- Floor of a hexacopter's hub. Datum: hub centre, x right, nose −y, mm.
- On top: six arm blocks at 60° steps from +x, M3 threads at 150 and 163 out, ±16.5 across; six M3 standoffs at radius 78, from 30°; board stack, M3 at (±26, ±26); two radios, 50 x 28, taped down at (0, ±124).
- Six 1 mm walls at radius 153.5, from 30°, each with two tabs at ±36, 18.4 long at the root.
- Below: leg brackets, M4 at x ±132.4 and ±150.4, y ±28, pulling 2.2 kN in plane per leg; hangers, M4 at (±87.5, ±45).
- Power socket 12.4 x 26.4 at (−111, −56), M3 at ±17.5 in y; antennas 6.35 at (−128, 47), (128, −47); M7 switch at (−88, −92); grommets for holes of 8 at (108, −35) and 14 at (102, 58).
- A cover sheet lies flat underneath and can close openings within x ±116, y ±140, save at its corners, which are cut from (±122, ±80) to (±72, ±145). It has 4 mm drains at (0, 0) and (±38, ±78).
- It must be light, and rain that gets in must drain; 60 a year.

The leg load sets the plate. 2.2 kN on four M4 screws in 3 mm of 6061-T6 is 46 MPa of bearing, which is easy. The thickness also takes M3 countersinks 1.7 deep and leaves 1.3 under them, so the arm and board screws lie flush for the cover sheet.

A full plate is heavier than it need be. Five windows take out about 270 g, all inside the area that the sheet can close. Ribs 12 wide stay between them, under the board stack and two of the standoffs, and the plate stays whole from the hangers out to legs and arms. Under each radio the rib widens to 44. Window corners have 6 mm radii.

The wall slots are 21 x 1.6 with round ends. Their straight part, 19.4, passes the tabs with their root radii, and the width leaves 0.3 a side for glue. Four 4 mm drains lie near the rim, just inside the walls; each window drains through the hole in the sheet below it. The profile and all holes are routed from sheet held by vacuum.

The part in build123d (millimetres):

```python
"""Lower plate."""

from collections import namedtuple
from math import cos, radians, sin
from build123d import *

ARMS = 6
HUB_Z, HUB_R, TIP_HALF = 480, 168, 23
LOWER_T = 3
WALL_R = 153.5
TAB_X = 36
SLOT_L = 21
SLOT_W = 1.6
PILLAR_R = 78
DRAIN_R, DRAIN_D, DRAIN_ANGLES = 146, 4, (30, 150, 210, 330)
LEAD_HOLES = [(108, -35, 8), (102, 58, 14)]  # transmitter and payload leads: x, y, and a diameter that passes the plug
PLUG_AT, PLUG_SIZE, PLUG_SCREWS, PLUG_R = (-111, -56), (13, 27), 35, 3.2  # QS8 socket in a panel holder: one pull from below cuts all power
ANTENNAS = [(-128, 47), (128, -47)]
ARMING = (-88, -92)
STACK_X = 26
RIB_HALF, WINDOW_R = 6, 6  # ribs between the lower plate's windows carry the board stack and two pillars
MIDDLE_WINDOW = [(116, 14), (84, 28), (68, 28), (54, STACK_X - RIB_HALF)]  # one quarter
SIDE_WINDOW = [(RIB_HALF, STACK_X + RIB_HALF), (54, STACK_X + RIB_HALF), (72, 60), (72, 110), (36, 140), (22, 140), (22, 114), (RIB_HALF, 114)]
ROOT_SCREW_Y = 16.5
ROOT_BOTTOM_X = (-5, -18)
SKID_X = 298
SPLAY = 18.5
PAD_D = 36
SKID_Z = PAD_D / 2
LEG_TOP = (HUB_Z - SKID_Z) / cos(radians(SPLAY))
BRACKET_SCREW_X = (-11, 7)
BRACKET_SCREW_Y = 28
RAIL_X = 77.5
CLAMP_SCREW = 10
HANGER_Y = 45
HANGER_X = RAIL_X + CLAMP_SCREW
UP, DOWN = (0, 0, 1), (0, 0, -1)
QUARTERS = ((1, 1), (-1, 1), (-1, -1), (1, -1))
PITCHES = {2: 0.4, 2.5: 0.45, 3: 0.5, 4: 0.7, 5: 0.8}
CLEARANCE = {2: 2.4, 2.5: 2.9, 3: 3.4, 4: 4.5, 5: 5.5}
SINK_D = 6.8  # for ISO 10642 M3
Drill = namedtuple("Drill", "at way d depth thread sink reamed", defaults=(0, 0, False))


def clear(size, places, thickness, sink=0):
    """Clearance holes down through a plate that lies on z = 0."""
    return [Drill((x, y, thickness), DOWN, CLEARANCE[size], thickness, sink=sink) for x, y in places]


def plain(d, places, thickness):
    return [Drill((x, y, thickness), DOWN, d, thickness) for x, y in places]


def drill(holes):
    for hole in holes:
        hanging = dict(align=(Align.CENTER, Align.CENTER, Align.MAX), mode=Mode.SUBTRACT)
        with Locations(Plane(hole.at, z_dir=-Vector(hole.way))):
            if hole.thread:
                Cylinder(hole.d / 2, hole.thread, **hanging)
            if hole.depth > hole.thread:
                Cylinder((hole.d - PITCHES[hole.d] if hole.thread else hole.d) / 2, hole.depth, **hanging)
            if hole.sink:
                Cone(hole.d / 2, hole.sink / 2, (hole.sink - hole.d) / 2, **hanging)


def spun(x, y, angle):
    a = radians(angle)
    return (x * cos(a) - y * sin(a), x * sin(a) + y * cos(a))


def round_of(count, radius, start=0):
    return [spun(radius, 0, start + 360 * k / count) for k in range(count)]


def corners(width, length, x=0, y=0):
    return [(x + i * width / 2, y + j * length / 2) for i, j in ((1, 1), (-1, 1), (-1, -1), (1, -1))]


def at_each_arm(places, start=0):
    return [spun(x, y, start + 360 * k / ARMS) for k in range(ARMS) for x, y in places]


def outline(points, radius=0, plane=Plane.XY):
    with BuildSketch(plane) as sketch:
        with BuildLine():
            Polyline(*points, close=True)
        make_face()
        if radius:
            fillet(sketch.vertices(), radius)
    return sketch.sketch


def panel(width, length, radius, x=0, y=0, plane=Plane.XY):
    return outline(corners(width, length, x, y), radius, plane)


def disc(d, x=0, y=0):
    with BuildSketch() as sketch:
        with Locations((x, y)):
            Circle(d / 2)
    return sketch.sketch


def slot(length, width, x=0, y=0, angle=0, plane=Plane.XY):
    with BuildSketch(plane) as sketch:
        with Locations((x, y)):
            SlotOverall(length, width, rotation=angle)
    return sketch.sketch


HUB_OUTLINE = at_each_arm([(HUB_R, -TIP_HALF), (HUB_R, TIP_HALF)])
TAB_SLOTS = [(*spun(WALL_R, side * TAB_X, 30 + 60 * k), 120 + 60 * k) for k in range(ARMS) for side in (1, -1)]
ROOT_BOTTOM = at_each_arm([(HUB_R + x, side * ROOT_SCREW_Y) for x in ROOT_BOTTOM_X for side in (1, -1)])
PILLARS = round_of(ARMS, PILLAR_R, 30)
STACK = corners(2 * STACK_X, 2 * STACK_X)
LEG_TOP_X = SKID_X - LEG_TOP * sin(radians(SPLAY))
BRACKET_SCREWS = [(side * (LEG_TOP_X + x), side * y) for side in (1, -1) for x in BRACKET_SCREW_X for y in (BRACKET_SCREW_Y, -BRACKET_SCREW_Y)]
HANGERS = corners(2 * HANGER_X, 2 * HANGER_Y)
PLUG_SCREW_PLACES = [(PLUG_AT[0], PLUG_AT[1] + k * PLUG_SCREWS / 2) for k in (1, -1)]
LOWER_HOLES = (
    [Drill((x, y, 0), UP, CLEARANCE[3], LOWER_T, sink=SINK_D) for x, y in ROOT_BOTTOM + STACK]
    + clear(3, PILLARS + PLUG_SCREW_PLACES, LOWER_T) + clear(4, BRACKET_SCREWS + HANGERS, LOWER_T) + plain(6.5, ANTENNAS, LOWER_T) + plain(7.2, [ARMING], LOWER_T)
    + plain(DRAIN_D, [spun(DRAIN_R, 0, angle) for angle in DRAIN_ANGLES], LOWER_T))


def tab_slots():
    return [slot(SLOT_L, SLOT_W, x, y, angle) for x, y, angle in TAB_SLOTS]


def lead_holes():
    return [disc(d, x, y) for x, y, d in LEAD_HOLES] + [panel(*PLUG_SIZE, PLUG_R, *PLUG_AT)]


def floor_windows():
    """They leave the plate whole from the hangers to the legs and arms; the cover sheet closes them."""
    middle = [(i * x, j * y) for i, j in QUARTERS for x, y in MIDDLE_WINDOW[::i * j]]
    sides = [[(i * x, j * y) for x, y in SIDE_WINDOW[::i * j]] for i, j in QUARTERS]
    return [outline(points, WINDOW_R) for points in (middle, *sides)]


sketch = outline(HUB_OUTLINE, 4)
thickness = LOWER_T
holes = LOWER_HOLES
windows = tab_slots() + lead_holes() + floor_windows()

with BuildPart() as part:
    extrude(sketch, thickness, dir=UP)
    for window in windows:
        extrude(window, thickness, dir=UP, mode=Mode.SUBTRACT)
    drill(holes)

result = part.part
```
